- Squeezes the packing round the stem of a small drain valve and takes up its wear.
- Datum: the top of the valve's boss, 16 mm square; heights run upward.
- Packing: its top is at −3.7 mm when new, in an 11.5 mm box. The box's plain wall ends at −4.1 mm; above that it is tapped M12 × 0.5 up to the datum.
- Stem: 6.94 mm, turning inside this part.
- A lever sweeps over it with its underside at +3.3 mm. A tab on the lever hangs down 12 mm from the stem's axis.
- At least 0.5 mm of take-up.
- Tightened to 2 N m with a spanner, lever off.
- Damp, up to 100 °C, 10,000 a year.

Height is scarce: only 3.3 mm between boss and lever, and the take-up comes out of it. The hexagon starts 0.7 mm above the boss, which is the take-up, and is 2.2 mm high. That leaves 0.4 mm under the lever. At 14 mm across flats its corners stay almost 4 mm inside the lever's tab.

The M12 × 0.5 thread is 2.5 mm long, so the fine pitch still gives five turns. At 2 N m it presses with roughly 2 / (0.2 × 0.012) = 830 N, or 13 MPa on the packing.

The lowest 1 mm is a plain nose, 11.3 mm across. As the packing wears, the nose follows it past the end of the tapping. A neck of the same diameter under the hexagon gives the thread a run-out.

I turn it from 304 hexagon bar. Thread and 7 mm bore are cut in one chucking, which keeps them true to each other. The stem has only 0.03 mm of room on each side, though, and the thread's play can be more, so the stem may still touch the nut when the lever is pushed.

The part in FreeCAD (millimetres):

```python
"""Gland nut. z = 0 is the valve's centre, 22 mm below the top of its boss; z runs upward."""

import FreeCAD as App
import Part
from FreeCAD import Vector
from math import cos, radians, sin, sqrt, tan

STEM_HOLE = 7
PACKING_Z = 17.1
PACKING_T = 1.2
GLAND_THREAD = 12
GLAND_LEAD = 0.35
GLAND_NECK_D = 11.3
GLAND_NECK = 0.9
GLAND_NOSE = 1  # plain, so that it follows the packing past the tap's run-out
GLAND_AF, GLAND_HEX_Z, GLAND_HEX_H = 14, 22.7, 2.2
GLAND_Z = PACKING_Z + PACKING_T


def hexagon(af, start, end):
    """A hexagon bar from start to end along z, its top corners chamfered at 30 degrees."""
    r, corner = af / 2, af / sqrt(3) + 0.1
    high = (corner - r) * tan(radians(30))
    points = [Vector(af / sqrt(3) * cos(radians(60 * i)), af / sqrt(3) * sin(radians(60 * i)), start)
              for i in range(6)]
    bar = Part.Face(Part.makePolygon(points + points[:1])).extrude(Vector(0, 0, end - start))
    return bar.common(turned([(0, start), (corner, start), (corner, end - high), (r, end), (0, end)]))


def turned(profile):
    """The solid of a closed profile of (radius, place along the z axis)."""
    points = [Vector(x, 0, z) for x, z in profile]
    face = Part.Face(Part.makePolygon(points + points[:1]))
    return face.revolve(Vector(0, 0, 0), Vector(0, 0, 1), 360)


r, neck = GLAND_THREAD / 2, GLAND_NECK_D / 2
gland = turned([
    (0, GLAND_Z), (neck, GLAND_Z), (neck, GLAND_Z + GLAND_NOSE), (r, GLAND_Z + GLAND_NOSE + GLAND_LEAD),
    (r, GLAND_HEX_Z - GLAND_NECK), (neck, GLAND_HEX_Z - GLAND_NECK), (neck, GLAND_HEX_Z), (0, GLAND_HEX_Z)])
gland = gland.fuse(hexagon(GLAND_AF, GLAND_HEX_Z, GLAND_HEX_Z + GLAND_HEX_H))
gland = gland.cut(Part.makeCylinder(STEM_HOLE / 2, GLAND_HEX_Z + GLAND_HEX_H - GLAND_Z + 2, Vector(0, 0, GLAND_Z - 1)))

result = gland.removeSplitter()
Part.show(result)
```
